- Two flat steel slides, 3 mm thick, run back and forth in a transfer switch, one on each side of its mid-plane. Four of these parts guide both by their edges and keep them apart.
- Datum: the mid-plane. The slides' inner faces are 14 mm from it. Their edges lie 10.9 mm from their centre line, and this part's axis 14 mm from it.
- Moulded bases on both sides have 6 mm holes that end 28 mm from the mid-plane. At two of the four places the holes only begin at 23.5 mm.
- At those two places the part also locates a steel frame plate with a 6 mm hole.
- Side load: a jammed slide is pushed with 780 N, 28 mm off its centre line. With the guides 66 mm apart, that is 780 x 28 / 66 = 330 N.
- Each edge rubs through 20 mm, both ways, for 6,000 cycles.
- 48,000 a year.

The edges of hardened slides would wear a soft pin, so this one is cold-headed in C10C and case-hardened to 58 HRC, then phosphated.

- **Ends:** 5.9 mm in diameter. They fit the 6 mm holes and leave 0.15 mm to the slide's edge.
- **Length:** 55.6 mm in the 56 mm between the hole bottoms, so the bases close without squeezing it.
- **Collar:** 10 mm in diameter and 27.6 long. It overlaps each slide's edge by 1.9 mm and leaves 0.2 mm of play, which keeps the slides apart without separate spacers.
- **Bending:** where the holes are short, the supports are about 51.4 mm apart. The moment is 330 N x 10.2 x 41.2 / 51.4 = 2,700 N mm, and over 20.2 mm³ that gives 134 MPa. The small fillets at the collar raise this about 2.3 times at the surface, to some 310 MPa, which the hardened case bears easily.

Both ends are the same, so it goes in either way round. They have 0.4 mm chamfers for entry, and 0.2 mm fillets ease the step at the collar.

The fillets are this small because the slide's face is only 0.2 mm from the collar, and they end level with it. Fillets of 0.5 mm would leave the slide's square edge 0.05 mm of room there instead of 0.15, and it would ride up them when it is pushed sideways. The slide can still shift 0.2 mm and lie against the collar, so its designer is asked to bevel the edges of its inner face that meet the pins by 0.3 mm. That clears the fillets there too, and leaves the collar 1.6 mm of flat face to bear on.

CAD program (OpenSCAD, mm):

```openscad
// Guide pin. Stands in both deck bases; its collar keeps the two slides apart.

$fn = 96;

EDGE = 0.4;  // chamfer on the ends of pins
BASE_DEPTH = 47;
DECK_WALL = 3;
CHAMBER_DEPTH = 16;
SLIDE_Z = -30;
SLIDE_T = 3;
WAY_PIN = 6;
WAY_COLLAR = 10;
WAY_PLAY = 0.2;
WAY_SHOULDER = BASE_DEPTH + SLIDE_Z - SLIDE_T - WAY_PLAY;
WAY_END = BASE_DEPTH - CHAMBER_DEPTH - DECK_WALL - WAY_PLAY;
PIVOT_PLAY = 0.1;

module pin() {
    pin_r = (WAY_PIN - PIVOT_PLAY) / 2;
    blend = WAY_PLAY;  // fillet between pin and collar, which ends level with the slide's face

    // upper half of the profile, from the tip down to the collar's rim
    upper = concat(
        [[0, WAY_END], [pin_r - EDGE, WAY_END], [pin_r, WAY_END - EDGE]],
        [for (i = [0 : 24])
            let (a = 180 + 90 * i / 24)
            [pin_r + blend + blend * cos(a), WAY_SHOULDER + blend + blend * sin(a)]],
        [[WAY_COLLAR / 2, WAY_SHOULDER]]
    );
    lower = [for (i = [len(upper) - 1 : -1 : 0]) [upper[i][0], -upper[i][1]]];

    rotate_extrude()
        polygon(concat(upper, lower));
}

pin();
```
